Between a GL 45 reagent bottle and the flat plastic head that carries its tubes we need a seal. 3,000 a year.

From the bottle's axis: the glass lip is flat, 30 mm across inside and 41 outside. The head's underside is flat too, 41.5 mm across, and fittings on it fill the mouth out to 14 mm from the axis. An open screw cap presses the two together by hand. Its thread leaves 42.5 mm clear, and the seal has to drop in through it with the head.

The vapour and splashes are of iodine, permanganate or dilute sulphuric acid, at 5 to 40 °C. The bottle is vented, so there is hardly any pressure. The cap is opened at each refill, and the seal must not fall into the mouth.

Iodine vapour decides the material: it hardens natural rubber and passes through silicone, while FKM stands it and the acids.

Two flat faces need only a flat ring, cut from 2 mm sheet with a steel-rule die. Two millimetres is thick enough to even out a glass lip: a squeeze of a fifth takes up 0.4 mm, and in a soft grade a hand on the cap manages that.

The outside is 41 mm, the same as the lip, and passes the cap's thread with 0.75 mm each side. The hole is 31 mm, 0.5 mm back from the edge of the mouth on each side, which takes up most of the bulge. Squeezed from 2 to 1.6 mm, the rubber spreads from 5 to 6.25 mm wide, about 0.6 mm at each edge, so some 0.1 mm of it stands into the mouth. That does no harm, as the fittings end 1.5 mm inside the hole. The ring is 5 mm wide, stiff enough to lie flat and too large to drop into the 30 mm mouth.

The part in build123d (millimetres):

```python
"""Bottle seal."""

import math
from build123d import *

DRAFT = 1
UP = (Align.CENTER, Align.CENTER, Align.MIN)
CUT = Mode.SUBTRACT


def lean(high, angle=DRAFT):
    return high * math.tan(math.radians(angle))


def peg(d, z0, z1, draft=0, mode=Mode.ADD):
    """A round post or hole, d across at z0, that narrows by draft toward z1."""
    radii = [d / 2, d / 2 - lean(abs(z1 - z0), draft)][:: 1 if z1 > z0 else -1]
    with Locations((0, 0, min(z0, z1))):
        if draft:
            Cone(*radii, abs(z1 - z0), align=UP, mode=mode)
        else:
            Cylinder(d / 2, abs(z1 - z0), align=UP, mode=mode)


def ring(inside, outside, high):
    with BuildPart() as part:
        peg(outside, 0, high)
        peg(inside, 0, high, mode=CUT)
    return part.part


BOTTLE_SEAL = (31, 41, 2)

result = ring(*BOTTLE_SEAL)
```
